- **Job:** tie the lugs that hold a tine's hinge to the bracket that holds its cylinder's upper end. A closing cylinder pushes the two apart with up to 136 kN vertically; two ties share it.
- **Datum:** the grab's centre line and the height of the hinge axis.
- **Below:** a lug with a flat top at height 110 mm, out to radius 605 mm. It is 25.4 mm thick, its inner face 101 mm aside of the tine's plane.
- **Above:** a cap plate with its underside at height 985 mm, reaching radius 520 mm and 88 mm to each side. The bracket's two plates stand on it, 25.4 to 50.8 mm aside.
- **Behind:** a drum of 420 mm outside radius.
- **Number:** 360 a year, outdoors or in wet bunker air.

Lug and bracket are not in line: one starts 101 mm aside of the tine's plane, the other ends 51 mm aside. A straight plate that leans in by 3.2° covers most of this step without a bend, and the cap bridges the rest.

The plate is 25.4 mm thick like the lug below it, so the two meet edge to edge. It is 875 mm long. The outer edge runs from 575 mm at the foot to 516 mm at the head, inside both neighbours. The head is 99 mm deep; with 68 kN on each rib, that gives 68,000/(99 × 25.4) = 27 MPa of straight pull. The drum behind helps against bending.

Because the plate leans, it meets the round drum along a shallow curve. The back edge is cut to this curve, so its inner corner touches the drum all the way up. But the cut is square and the drum curves away from it: at the outer face the gap is √(420² − 101²) − √(420² − 126.4²) = 7 mm at the foot, and 4 mm at the head. Weld can't reach the bottom of so narrow a wedge, so runs must close its mouth before the outer fillet is laid over them. S355 is plasma-cut in one pass.

CAD program (build123d, mm):

```python
"""Rib. Stands on a hinge lug and leans in toward the upper lugs.

x runs outward from the grab's centre line, parallel to the tine's plane. y runs up the leaning plate from its foot, 110 mm above the hinge axis. z = 0 is the middle of its thickness.
"""

import math
from build123d import *

def sin(degrees):
    return math.sin(math.radians(degrees))


def cos(degrees):
    return math.cos(math.radians(degrees))


T25 = 25.4
DRUM_R = 420
FORK, NOSE_R = 101, 110  # half the gap between the hinge lugs
CAP_Z = 985
RIB_TILT, RIB_FOOT_R, RIB_HEAD_R = 3.2, 575, 516
RIB_LONG = (CAP_Z - NOSE_R - T25 * sin(RIB_TILT)) / cos(RIB_TILT)


def on_drum(aside):
    """How far out a plate that stands so far aside of a tine's plane meets the drum."""
    return math.sqrt(DRUM_R**2 - aside**2)


root = [(on_drum(FORK - y * sin(RIB_TILT)), y) for y in (0, RIB_LONG / 2, RIB_LONG)]
with BuildPart() as rib:
    with BuildSketch():
        with BuildLine():
            ThreePointArc(*root)
            Polyline(root[0], (RIB_FOOT_R, 0), (RIB_HEAD_R, RIB_LONG), root[2])
        make_face()
    extrude(amount=T25 / 2, both=True)

result = rib.part
```
